Joins a hip drive's turning hub to the waist side of a walking exoskeleton. Datum: hip axis and the hub's end face; up and outward are positive.

- Hub: 60 mm outside, eight M5 threads on 46 mm. The bearing's inner ring, bore 60, needs backing at +9.5.
- Encoder ring, bore 68, sits round that backing. Its fixed reader reaches in to +2.5. The drive's fixed body, 104 mm across, begins at +5.5.
- Depth rail: mounts at −6, M5 threads 88 and 132 mm up, at −20, 0 and 20 fore and aft.
- Chest plate: also at −6, M5 screws 150 mm up at ±18, and 168 mm up at 0.
- Drive cover: three M3 screws on 28 mm, at −6.
- Stop posts: 8 mm wide with round ends, centred on radius 47.5, reaching in to −3. With the leg straight, their ends' centres stand 59° and 146° to either side of straight up. Travel of 17° back and 105° forward stays free.
- Loads: 100 N·m about the axis, 30 N·m sideways.
- Indoors; 40 a year.

One plate has to pass in front of the drive and still be thick enough above it to sink the rail's screw heads. I mill it from 7075 on both sides: 8 mm thick over the drive, 14 mm beyond it, and 8 mm again at the top.

The 8 mm neck is the weak section. It is 50 mm wide: 100,000 / 3,333 = 30 MPa from the drive, and 30,000 / 533 = 56 MPa sideways. That width meets the posts at 21° back and 108° forward, 3 to 4° past the travel. The stops push with 100 / 0.0376 = 2.7 kN, which is why I prefer 7075 to a softer alloy.

A collar of 68 by 60 mm centres the plate on the hub, backs the bearing and carries the encoder ring. The hub's screws are countersunk, so the cover lies flat. The rail's screw heads sink 7 mm into the outer side. Two windows save mass where the plate is thick.

The model, in CadQuery:

```python
"""Hip output. x runs up from the hip axis and z outward; the hub's end face lies at z = -29."""

import math
import cadquery as cq

HIP_Z = 920
RAIL_Z = 1030
EDGE = 0.4  # lead-in on turned edges
CLEARANCE = 5.5  # M5
COUNTERBORE = 10  # M5
SUNK_RATIO = 2.24

ROLLER_LOW = -19.5
HOUSING_D = 104
HUB_PCD = 46
COVER_PCD = 28
HUB_END = -29
ABUTMENT_D = 68
OUT_FACE, OUT_BACK, OUT_D, OUT_BORE = -35, -27, 76, 60
ROW = 22
TONGUE_NECK, TONGUE_W, TONGUE_L, TONGUE_FLARE, TONGUE_BACK, TONGUE_STEP = 50, 58, 178, (66, 80), -21, 141
TONGUE_WINDOWS = ((69, 20, 22), (RAIL_Z - HIP_Z, 24, 36))  # middle, length, width
TONGUE_SPOTS = [(RAIL_Z - HIP_Z + x, y) for x in (-ROW, ROW) for y in (-20, 0, 20)]
CHEST_SPOTS = [(-18, 1070), (18, 1070), (0, 1088)]  # y, height above the floor, like HIP_Z and RAIL_Z


def paddle(d, neck, flare, width, length, corner, thickness):
    """A disc with an arm along +x that widens from its neck."""
    half = [(0, neck / 2), (flare[0], neck / 2), (flare[1], width / 2), (length, width / 2)]
    arm = (
        cq.Workplane("XY", origin=(0, 0, OUT_FACE))
        .polyline([(x, -y) for x, y in half] + half[::-1])
        .close()
        .extrude(thickness)
        .edges("|Z and >X")
        .fillet(corner)
    )
    return (
        cq.Workplane("XY", origin=(0, 0, OUT_FACE))
        .circle(d / 2)
        .extrude(thickness)
        .union(arm)
        .edges("|Z")
        .filter(lambda e: 1 < e.Center().x < length - corner - 1)
        .fillet(9)
    )


output = paddle(OUT_D, TONGUE_NECK, TONGUE_FLARE, TONGUE_W, TONGUE_L, TONGUE_W / 2 - 1, TONGUE_BACK - OUT_FACE)

# Room for the housing, and the step at the tip
back = cq.Workplane("XY", origin=(0, 0, OUT_BACK))
output = output.cut(back.circle(HOUSING_D / 2 + 2).extrude(TONGUE_BACK - OUT_BACK))
output = output.cut(
    back.center((TONGUE_STEP + TONGUE_L) / 2, 0)
    .rect(TONGUE_L - TONGUE_STEP, 2 * TONGUE_W)
    .extrude(TONGUE_BACK - OUT_BACK)
)

for x, length, width in TONGUE_WINDOWS:
    window = (
        cq.Workplane("XY", origin=(x, 0, OUT_FACE))
        .rect(length, width)
        .extrude(TONGUE_BACK - OUT_FACE)
        .edges("|Z")
        .fillet(9)
    )
    output = output.cut(window)

# Depth rail
output = (
    output.faces(">Z")
    .workplane(origin=(0, 0, TONGUE_BACK))
    .pushPoints(TONGUE_SPOTS)
    .cboreHole(CLEARANCE, COUNTERBORE, TONGUE_BACK - OUT_FACE - 7)
)

# The collar that centres an output on the hub and backs the roller bearing's inner ring
boss = cq.Workplane("XY", origin=(0, 0, OUT_BACK)).circle(ABUTMENT_D / 2).extrude(ROLLER_LOW - OUT_BACK)
output = (
    output.union(boss)
    .faces(">Z")
    .workplane(origin=(0, 0, ROLLER_LOW))
    .circle(OUT_BORE / 2)
    .cutBlind(HUB_END - ROLLER_LOW)
    .faces(">Z")
    .edges(cq.selectors.RadiusNthSelector(0))
    .chamfer(EDGE)
)

# Hub, barrel cover and chest plate
output = (
    output.faces("<Z")
    .workplane(origin=(0, 0, OUT_FACE))
    .polarArray(HUB_PCD / 2, 22.5, 360, 8)
    .cskHole(CLEARANCE, SUNK_RATIO * 5, 90)
)
output = (
    output.faces("<Z")
    .workplane(origin=(0, 0, OUT_FACE))
    .polarArray(COVER_PCD / 2, 0, 360, 3)
    .hole(3)
)
output = (
    output.faces("<Z")
    .workplane(origin=(0, 0, OUT_FACE))
    .pushPoints([(z - HIP_Z, y) for y, z in CHEST_SPOTS])
    .hole(5)
)

result = output
```
